- 40,000 a year, for a fuse clip whose copper jaws lose their own grip when warm. This part keeps them pressed on the blade.
- Datum: top of the copper foot, on the centreline, directly below the seats; x toward the cable terminal.
- Seats: a 3 mm hole in each jaw's outer face, 29.5 mm up. The faces are 10.7 mm apart at rest and move out by up to 0.65 mm each.
- Force wanted with a blade in: at least 135 N on each jaw.
- Between foot and seats, the copper shoulders reach 16 mm either side of the centreline low down, and less above; pass outside them.
- A stop, 2.5 mm wide and 3 mm high, faces the jaws at x = 6.7. A screw tip, 4.8 mm wide and 7 mm high, stands at x = -0.5.
- Room: 50 mm wide.
- Carries no load current. It must go on over the finished clip.

An open wire loop does this in one piece: a straight back on the foot, a leg up each side, and two arms that point in at the seats. It leans 10 degrees, so the back rests against the stop, clear of the screw tip, while the tips reach the holes. The loop is 41 mm wide.

I take 3.6 mm wire. At about 153 N and a 28 mm lever the back sees 153 x 28 / 4.58 = 935 MPa. The 5 mm bend radius raises this about 1.37 times inside the heels, to 1,280 MPa. Spring steel at 50 HRC yields near 1,550. Wire of 3.2 mm would reach about 1,750 there and set.

Each heel is bent 3.2 degrees further than it sits and is drawn, so to 102.2 degrees, which gives the preload; the force is an estimate to be tested. The tips have a 0.3 mm chamfer to enter the holes.

All bends lie in one plane at one radius, with straights between, so a CNC former makes it from soft wire. It is then hardened, tempered, gauged across the tips and phosphated.

The model, in build123d:

```python
"""Jaw spring, drawn as it sits on the clip, with its heels at 99 degrees; they are made at 102.2.

The origin is the middle of the back's wire, and the loop stands upright, z up. On the clip this point
lies at x = 4.9, 1.8 above the foot, and the loop leans 10 degrees from there, away from the terminal.
"""

from build123d import *

WIRE_D, WIRE_BEND_R, WIRE_CHAMFER = 3.6, 5, 0.3
SPRING_BACK, SPRING_LEG, SPRING_ARM = 27.5, 10.9, 13.9
HEEL_ANGLE, KNEE_ANGLE = 99, 36


def spring_half():
    """The wire's centre line, from the middle of the back to one tip."""
    with BuildLine(mode=Mode.PRIVATE) as path:
        run = Line((0, 0), (SPRING_BACK / 2, 0))
        for angle, length in ((HEEL_ANGLE, SPRING_LEG), (KNEE_ANGLE, SPRING_ARM)):
            bend = JernArc(run @ 1, run % 1, WIRE_BEND_R, angle)
            run = PolarLine(bend @ 1, length, direction=bend % 1)
    return Plane.YZ * path.wire()


path = spring_half()
with BuildPart() as spring:
    with BuildSketch(Plane.XZ):
        Circle(WIRE_D / 2)
    sweep(path=path)
    chamfer(spring.faces().filter_by(GeomType.PLANE).sort_by(Axis.Z)[-1].edges(), WIRE_CHAMFER)
    mirror(about=Plane.XZ)

result = spring.part
```
